Four upright walls form the box under a drilling robot. Two opposite ones are settled: steel, 535 mm wide, 652 high and 20 thick, with their inner faces 495 apart. This part closes each of the two open sides.

- It fills the gap between those walls, its outer face flush with their edges.
- A foot plate lies below and a head plate above, 652 mm apart.
- Under a bending moment of 15 kN m from any side, the finished box may tilt by 0.03 mrad at most over its height, because the drill works up to 2.7 m away.
- It stays indoors, in coolant mist.
- 2,400 a year, two to a box.

Width and height follow from the gap, 495 × 652 mm; the thickness is the choice, and stiffness settles it. When the moment bends the box across these two walls, they act as its flanges.

At 20 mm the box has a second moment of area of 1.82 × 10⁹ mm⁴. It tilts by 15 × 10⁶ × 652 / (210,000 × 1.82 × 10⁹) = 0.026 mrad. At 15 mm it would be 0.031, just over the limit. Strength is no issue: the bending stress is about 2 MPa. A stronger steel would therefore gain nothing, as all steels are about equally stiff, and S235 welds easily.

The part is a plain rectangle without openings, laser-cut so that its edges meet the neighbours closely for welding. It is painted with the finished box.

The part in CadQuery (millimetres):

```python
"""Pedestal narrow wall."""

import cadquery as cq

PEDESTAL = 535
PEDESTAL_WALL = 20
PEDESTAL_TOP = 28
PEDESTAL_H = 700
FLOOR_T = 20

PEDESTAL_SIDE_H = PEDESTAL_H - PEDESTAL_TOP - FLOOR_T

result = cq.Workplane("XY").box(
    PEDESTAL - 2 * PEDESTAL_WALL, PEDESTAL_SIDE_H, PEDESTAL_WALL, centered=(True, True, False)
)
```
